A 7-inch touch panel hangs beside a screwdriving robot on a swinging arm. This is the body that holds it. Datum: middle of the panel's face; y runs backward.

- Panel: cut-out 192 x 138, rim 200.4 x 146.5 and 5 thick, body to y = 34, clamped from inside.
- Arm bracket on the back: two M5 screws at x = -60, z = 57 and -11.
- Cable gland M16 on the back at x = -98, z = -35.
- Both ends are closed by caps, each with four M3 screws at y = 14 and 62, z = ±90.
- Operators push the screen with up to 50 N and turn it by its edges.
- Indoors, always in view. 300 a year.

The section is the same along the whole width, and the caps and the bracket need thread where a thin wall has none. An extrusion in 6063 puts that metal into the profile, with no welding on a visible part, and 300 lengths a year justify a die.

The tube is 240 long, 66 deep and 196 high, with 3 mm walls and bevelled corners. Its front wall lies at y = 5, directly behind the panel's rim. The body ends at y = 34, which leaves another 34 behind it for the cable. The clamps sit beside the body, behind the 24 of front wall that the window leaves at each end.

Four round ports run along the corners and are tapped M3, 8 deep, at each end. Two ribs inside the back thicken it to 6, so the M5 screws get 6 of thread instead of 3.

After sawing, only the 192 x 138 window is milled; the gland hole and the threads are drilled in a jig.

CAD program (CadQuery, mm):

```python
"""Screen housing."""

import cadquery as cq

SIDES = (-1, 1)


def pair(half, middle=0):
    return (middle - half, middle + half)


PITCH = {3: 0.5}
GLAND_THREAD = 16
SCREEN_Z = 351.5
PANEL_CUT = (192, 138)
HOUSING_X = 120
HOUSING_Y = (5, 71)
HOUSING_Z = 98
HOUSING_WALL = 3
HOUSING_CHAMFER = 7
HOUSING_PORTS, HOUSING_GLAND = [(y, z) for y in (14, 62) for z in pair(90)], (-98, HOUSING_Y[1], -35)
ARM_MID = 374.5
YOKE_SCREW_Z = pair(34)
SCREEN_YOKE_X = -60


def housing_block(grow):
    """A bar along x with chamfered and rounded corners."""
    return (
        cq.Workplane("XY", origin=(0, sum(HOUSING_Y) / 2, 0))
        .box(2 * HOUSING_X, HOUSING_Y[1] - HOUSING_Y[0] + 2 * grow, 2 * (HOUSING_Z + grow))
        .edges("|X")
        .chamfer(HOUSING_CHAMFER + grow / 2)
        .edges("|X")
        .fillet(2)
    )


def screen_housing_profile():
    bar = housing_block(0).cut(housing_block(-HOUSING_WALL))
    bosses = (
        cq.Workplane("YZ", origin=(-HOUSING_X, 0, 0))
        .pushPoints([(y, z + (1.5 if z > 0 else -1.5)) for y, z in HOUSING_PORTS])
        .circle(5)
        .extrude(2 * HOUSING_X)
    )
    # ribs for the arm bracket's screws
    ribs = (
        cq.Workplane("YZ", origin=(-HOUSING_X, 0, 0))
        .pushPoints([(HOUSING_Y[1] - 3, ARM_MID - SCREEN_Z + z) for z in YOKE_SCREW_Z])
        .rect(6, 16)
        .extrude(2 * HOUSING_X)
    )
    return bar.union(bosses).union(ribs)


def port_hole(m, depth):
    """A blind tapped hole in the +x end, on the x axis."""
    pitch = PITCH[m]
    r, end = (m - pitch) / 2, depth + 3 * pitch  # the tap drill runs three pitches on
    return (
        cq.Workplane("XY")
        .polyline([
            (HOUSING_X, 0),
            (HOUSING_X, m / 2),
            (HOUSING_X - depth, m / 2),
            (HOUSING_X - depth, r),
            (HOUSING_X - end, r),
            (HOUSING_X - end - 0.3 * 2 * r, 0),
        ])
        .close()
        .revolve(360, (0, 0, 0), (1, 0, 0))
    )


# cut-out of a 7-inch panel
panel = (
    cq.Workplane("XZ", origin=(0, HOUSING_Y[0] + HOUSING_WALL, 0))
    .rect(*PANEL_CUT)
    .extrude(HOUSING_WALL)
    .edges("|Y")
    .fillet(3.5)
)
rear = cq.Workplane("XZ", origin=(0, HOUSING_Y[1], 0))
yoke_holes = (
    rear.pushPoints([(SCREEN_YOKE_X, ARM_MID - SCREEN_Z + z) for z in YOKE_SCREW_Z])
    .circle(5 / 2)
    .extrude(6)
)
gland_hole = (
    rear.pushPoints([(HOUSING_GLAND[0], HOUSING_GLAND[2])])
    .circle((GLAND_THREAD + 0.25) / 2)
    .extrude(HOUSING_WALL)
)

part = screen_housing_profile().cut(panel).cut(yoke_holes).cut(gland_hole)

port = port_hole(3, 8)
for s in SIDES:
    tool = port if s > 0 else port.mirror("YZ")
    for y, z in HOUSING_PORTS:
        part = part.cut(tool.translate((0, y, z)))

result = part
```
